We need the work table of a small milling machine, 1,000 a year. It sits on two bars, each 10 mm wide, with centre lines 145 mm apart. Datum: midway between the bars, on their top faces, y to the rear. The bars run from y = -56 to +94, but the saddle under them ends at y = 56, so their last 38 mm hang free. M4 screws go down through them at y = -50, 0 and 50, and a 4 mm dowel stands 7 mm proud of each at y = -39.

The cutter covers 203 x 203 mm, centred on the datum. Users clamp up to 5 kg of vice and stock with M6 screws, anywhere on that area. The head can push down with up to 400 N, and the cut pushes sideways with 100 N.

Keep clear of a 9 mm post centred 124 mm to the right, a door 118 mm ahead, a fixed deck 2 mm below the datum and the collet nut, which comes down to 34.7 mm above the datum. Wood dust and aluminium chips are everywhere.

The table must cover the cutter's whole area, stay flat and offer M6 threads. I make it 208 x 214 mm, a little over the 203 mm square, which leaves 15 mm to the post and 11 mm to the door.

It is 6061 plate, 9.5 mm thick, faced on both sides, with every hole made from the top. Between the bars, 135 mm clear, 400 N in the middle bends it 400 x 135³ / (48 x 69,000 x 8,000) = 0.04 mm, taking the 112 mm that the saddle backs as the beam. The front and rear ends, each 51 mm beyond the saddle, give more.

The thickness also gives M6 threads 7 mm of depth. There are 13: four near the corners, six in two rows and three on the middle line for a vice. The deck is 2 mm below: in threads cut right through, a screw that reaches more than 11.5 mm down from the table's top would scrape the deck or jack the table up. So they have 7 mm of full thread from the top, cut with a bottoming tap, and the 5 mm drilled hole left at the underside stops the screw. The six M4 heads sink into counterbores 4.5 mm deep, so they lie 0.5 mm below the surface with 5 mm of metal under them. Two reamed 4 mm holes take the dowels, which square the table to its travel.

CAD program (build123d, mm):

```python
"""Table."""

from typing import NamedTuple
from build123d import *

UP = (0, 0, 1)
BOTH = (-1, 1)
PITCH = {3: 0.5, 4: 0.7, 5: 0.8, 6: 1.0}
CLEARANCE = {3: 3.4, 4: 4.5, 5: 5.3, 6: 6.6}
COUNTERBORE = {3: 6.5, 4: 8, 5: 10, 6: 11}
COUNTERSINK = 2.24  # ISO 10642 head, in diameters
DRILL_POINT = 0.3  # length of a 118 degree point, in diameters
LEAD_IN = 0.5


class Holes(NamedTuple):
    """Like holes in one face. kind: drill, clear, cbore, csk, tap, ream, recess (flat floor) or seat (bored, with a lead-in)."""

    kind: str
    size: float
    out: tuple
    points: list
    depth: float
    blind: bool = False

    @property
    def drill(self):
        if self.kind in ("clear", "cbore", "csk"):
            return CLEARANCE[self.size]
        if self.kind in ("tap", "ream"):
            return round(self.size - (PITCH[self.size] if self.kind == "tap" else 0.1), 1)
        return round(self.size, 2)

    @property
    def drill_depth(self):
        spare = 3 * PITCH[self.size] if self.kind == "tap" else 1 if self.kind == "ream" else 0
        return self.depth + spare * self.blind

    @property
    def sink(self):
        return self.size + 0.5 if self.kind == "cbore" else 0

    def seats(self, place, lift=0):
        """Where the screws' heads bear, with the piece at place."""
        return [place * Plane(p, z_dir=self.out).location * Pos(0, 0, lift - self.sink) for p in self.points]


TABLE_DOWEL = (4, 28)
TABLE_W = 208
TABLE_L = 214
TABLE_T = 9.5
TABLE_THREAD_L = 7  # the drilled hole runs on through the underside, too narrow for a screw, which so stops short of the deck
RISERS = 145
RISER_SCREW_Y, RISER_DOWEL_Y = (-50, 0, 50), -39
TABLE_CORNERS, JIG_X, JIG_PITCH = 92, -19.5, 39
TABLE_OUTLINE = [(a * TABLE_W / 2, b * TABLE_L / 2, 2) for a, b in ((-1, -1), (1, -1), (1, 1), (-1, 1))]
TABLE_HOLES = {
    "riser screws": Holes("cbore", 4, UP, [(s * RISERS / 2, y, TABLE_T) for s in BOTH for y in RISER_SCREW_Y], TABLE_T),
    "dowels": Holes("ream", TABLE_DOWEL[0], UP, [(s * RISERS / 2, RISER_DOWEL_Y, TABLE_T) for s in BOTH], TABLE_T),
    "wasteboard": Holes("tap", 6, UP, [(a * TABLE_CORNERS, b * TABLE_CORNERS, TABLE_T) for a in BOTH for b in BOTH], TABLE_THREAD_L, True),
    "jig": Holes("tap", 6, UP, [(JIG_X + s * RISERS / 2, k * JIG_PITCH, TABLE_T) for s in BOTH for k in (-1, 0, 1)], TABLE_THREAD_L, True),
    "vice": Holes("tap", 6, UP, [(x, 0, TABLE_T) for x in (JIG_X - JIG_PITCH, JIG_X + JIG_PITCH, TABLE_CORNERS)], TABLE_THREAD_L, True),
}


def outline(corners):
    """A sketch through corners (x, y) or (x, y, radius)."""
    with BuildSketch() as shape:
        Polygon(*[c[:2] for c in corners], align=None)
        for x, y, *radius in corners:
            if radius and radius[0]:
                fillet(shape.vertices().sort_by_distance((x, y, 0))[0], radius[0])
    return shape.sketch


def prism(corners, plane, amount, mode=Mode.ADD):
    extrude(plane * outline(corners), amount=amount, dir=plane.z_dir, mode=mode)


def turned(profile, mode=Mode.ADD):
    """Revolves corners (radius, z) about Z."""
    revolve(Plane.XZ * outline(profile), Axis.Z, mode=mode)


def hole_section(holes):
    """Corners (radius, z) of one hole, its mouth at z = 0."""
    r, full, size = holes.drill / 2, holes.drill_depth, holes.size
    mouth = [(r, 0)]
    if holes.kind in ("tap", "ream"):
        mouth, r = ([(size / 2, 0), (size / 2, -holes.depth), (r, -holes.depth)], r) if holes.blind else ([(size / 2, 0)], size / 2)
    elif holes.kind == "cbore":
        mouth = [(COUNTERBORE[size] / 2, 0), (COUNTERBORE[size] / 2, -holes.sink), (r, -holes.sink)]
    elif holes.kind == "csk":
        mouth = [(COUNTERSINK * size / 2, 0), (r, r - COUNTERSINK * size / 2)]
    elif holes.kind == "seat":
        mouth = [(r + LEAD_IN, 0), (r, -LEAD_IN)]
    floor = [(r, LEAD_IN - full), (r + LEAD_IN, -full)] if holes.kind == "seat" and not holes.blind else [(r, -full)]
    point = DRILL_POINT * holes.drill if holes.blind and holes.kind not in ("seat", "recess") else 0
    return [(0, 0), *mouth, *floor, (0, -full - point)]


def drill(*groups):
    for holes in groups:
        with BuildPart() as tool:
            turned(hole_section(holes))
        with Locations(*[Plane(p, z_dir=holes.out) for p in holes.points]):
            add(tool.part, mode=Mode.SUBTRACT)


with BuildPart() as part:
    prism(TABLE_OUTLINE, Plane.XY, TABLE_T)
    drill(*TABLE_HOLES.values())

result = part.part
```
